The nose of a small camera aircraft has an opening that a dark, glossy pane must close. Datum: x to the left, y aft, z up from the floor.
- Opening, left half (x, z): (0, 46), (23.2, 46), (24, 44.8), (23, 39.8), (14.6, 39.8), (11.6, 44.1), (0, 44.1); the right half mirrors it.
- At z 48 the nose curves in plan through (0, −97.8), (±14, −95.2) and (±25.7, −90.3); below that its outside draws in by 1° of draft. Its wall is 1.4 mm thick.
- Behind it, a sensor holder starts at y −94.1, within x ±6.7. A floor lies at z 38.6.
- The pane goes in from inside, must not stand proud, and stays for life.
- Sunlight, 0 to 40 °C, light knocks in a bag. No other load.
- 30,000 a year.

Tinted polycarbonate gives depth of colour and takes knocks, and injection moulding follows the curved nose in one shot. The pane fills the opening with 0.08 mm of play all round, and its face lies about 0.1 mm below the nose, so it cannot stand proud.

Since it goes in from inside, a 1 mm flange behind the wall locates it and takes the glue. The flange runs across the whole middle, behind the bridge of wall between the two deeper ends. That gives more than 100 mm² to glue, where a narrow rim alone would give little. Its foot at z 38.9 clears the floor by 0.3 mm.

The back follows the nose's curve, 2.55 mm in from its outline at z 48. On the middle it ends at y −95.25, about 1.1 mm ahead of the sensor holder. The curve brings it closer at the holder's corners, x ±6.7, where only about 0.25 mm is left; that still clears. The gate sits on the rear 1 mm of the top edge, behind the wall, where the shell hides it and its mark cannot jam in the 0.08 mm of play.

The model, in CadQuery:

```python
"""Visor."""

import cadquery as cq

RIB = 1.0
PLAY = 0.15  # between mouldings that nest
NOSE_PLAN = [(0, -97.8), (14, -95.2), (25.7, -90.3)]  # half of the nose's front: an arc through three points
VISOR = [(23.2, 46), (24, 44.8), (23, 39.8), (14.6, 39.8), (11.6, 44.1)]  # right half of the front view
VISOR_FLANGE = (22.8, 38.9, 45.8)  # half width, foot, top
VISOR_SUNK, VISOR_INSIDE = 0.2, -86
NOSE_INSIDE = 1.4  # from the nose's outline to the inside of its wall
VISOR_BACK = NOSE_INSIDE + PLAY


def nose(inset, z0, z1):
    """The nose's outline, inset, straight up."""
    tip, (mx, my), (x, y) = NOSE_PLAN
    return (
        cq.Workplane("XY", origin=(0, 0, z0))
        .moveTo(-x, y)
        .threePointArc((-mx, my), tip)
        .threePointArc((mx, my), (x, y))
        .lineTo(x, -70)
        .lineTo(-x, -70)
        .close()
        .offset2D(-inset, "intersection")
        .extrude(z1 - z0)
    )


# the pane, sunk a little into the nose
pane = (
    cq.Workplane("XZ", origin=(0, VISOR_INSIDE, 0))
    .polyline(VISOR + [(-x, z) for x, z in reversed(VISOR)])
    .close()
    .offset2D(-0.08, "intersection")
    .extrude(VISOR_INSIDE + 105)
    .intersect(nose(VISOR_SUNK, 30, 50))
)

# the flange behind the nose's wall
x, z0, z1 = VISOR_FLANGE
flange = (
    cq.Workplane("XY")
    .box(2 * x, VISOR_INSIDE + 105, z1 - z0, centered=(True, False, False))
    .translate((0, -105, z0))
    .intersect(nose(VISOR_BACK, 30, 50))
)

back_y = NOSE_PLAN[-1][1] + 0.9
visor = (
    pane.union(flange)
    .cut(nose(VISOR_BACK + RIB, 30, 50))
    .cut(
        cq.Workplane("XY")
        .box(60, -80 - back_y, 20, centered=(True, False, False))
        .translate((0, back_y, 30))
    )
)

result = visor
```
